Two tubes meet at the bottom of each drone leg, and this part joins them for good: the skid, 20 mm in diameter, and the strut, 24 outside and 22 inside.

Put the origin on the skid's axis at its middle, x along the skid and z up the strut. The strut stands square to the skid, and its lower end is at z 11. That end has a notch 2.1 wide and 3.5 deep on the +x side, which must set the strut's angle about its own axis. On the aircraft the strut leans 25° from upright, across the skid.

A hard landing puts 132 N on each leg, straight up. If one end touches first, expect 66 N at x 152. Mud, rain and frost. We build 200 of these a year.

The worst case is the landing on one end: 66 × 0.152 = 10 N m. As the strut leans 25°, 10 × cos 25° = 9.1 N m of it tries to tilt the skid against the strut, and 10 × sin 25° = 4.2 N m to twist the strut in its socket. Both tubes are therefore bonded in long sockets, 44 mm on the skid and 31 on the strut, with 0.1 mm of glue all round. The strut's glue takes the twist at 4,200 / (π × 24 × 31 × 12) = 0.15 MPa.

PA12 printed in powder suits the crossing bores. The part is built along the strut's bore, which comes out round.

The body is an oval that is longest along the skid, where the moment acts: 33 × 26 mm at the strut's end. With the 24.2 bore taken out, its section modulus is about 1,780 mm³, so the stress from the tilt is 9,100 / 1,780 = 5 MPa. Higher up it thins to about 1 mm, since the strut itself carries the load there.

The strut stops on a ledge round a 16 mm bore. A rib 2 mm wide stands 3 mm into its notch and sets the angle while the glue cures.

The part in CadQuery (millimetres):

```python
"""Leg tee."""

import math
import cadquery as cq

GLUE = 0.2
TUBE_D = 24
NOTCH_W = 2.1
NOTCH_L = 3.5
SKID_D = 20
STRUT_START = 11

# The skid sleeve tapers towards its ends, with the corners rounded at radius 20
slope = math.atan2(12 - 11.1, 22 - 10)
leg = 20 * math.tan(slope / 2)
dx, dr = leg * math.cos(slope), leg * math.sin(slope)

sleeve = (
    cq.Workplane("XY")
    .moveTo(-22, 0)
    .lineTo(-22, 11.1)
    .lineTo(-10 - dx, 12 - dr)
    .tangentArcPoint((-10 + leg, 12), relative=False)
    .lineTo(10 - leg, 12)
    .tangentArcPoint((10 + dx, 12 - dr), relative=False)
    .lineTo(22, 11.1)
    .lineTo(22, 0)
    .close()
    .revolve(360, (0, 0, 0), (1, 0, 0))
)

sections = [
    cq.Wire.makeEllipse(a, b, cq.Vector(0, 0, z), cq.Vector(0, 0, 1), cq.Vector(1, 0, 0))
    for z, a, b in (
        (0, 19, 10.6),
        (STRUT_START, 16.5, 13.1),
        (22, 13.9, 13.5),
        (32, 13.4, 13.4),
        (42, 13.2, 13.2),
    )
]
socket = cq.Workplane(obj=cq.Solid.makeLoft(sections))

skid_bore = cq.Workplane("YZ", origin=(-23, 0, 0)).circle((SKID_D + GLUE) / 2).extrude(46)
strut_bore = (
    cq.Workplane("XY", origin=(0, 0, STRUT_START))
    .circle((TUBE_D + GLUE) / 2)
    .extrude(42 - STRUT_START)
)
passage = cq.Workplane("XY").circle(16 / 2).extrude(STRUT_START)

# rib that clocks the strut
rib = cq.Workplane("XY", origin=(TUBE_D / 2 - 2, 0, STRUT_START - 0.5)).box(
    3, NOTCH_W - 0.1, NOTCH_L, centered=(False, True, False)
)

result = sleeve.union(socket).cut(skid_bore).cut(strut_bore).cut(passage).union(rib)
```
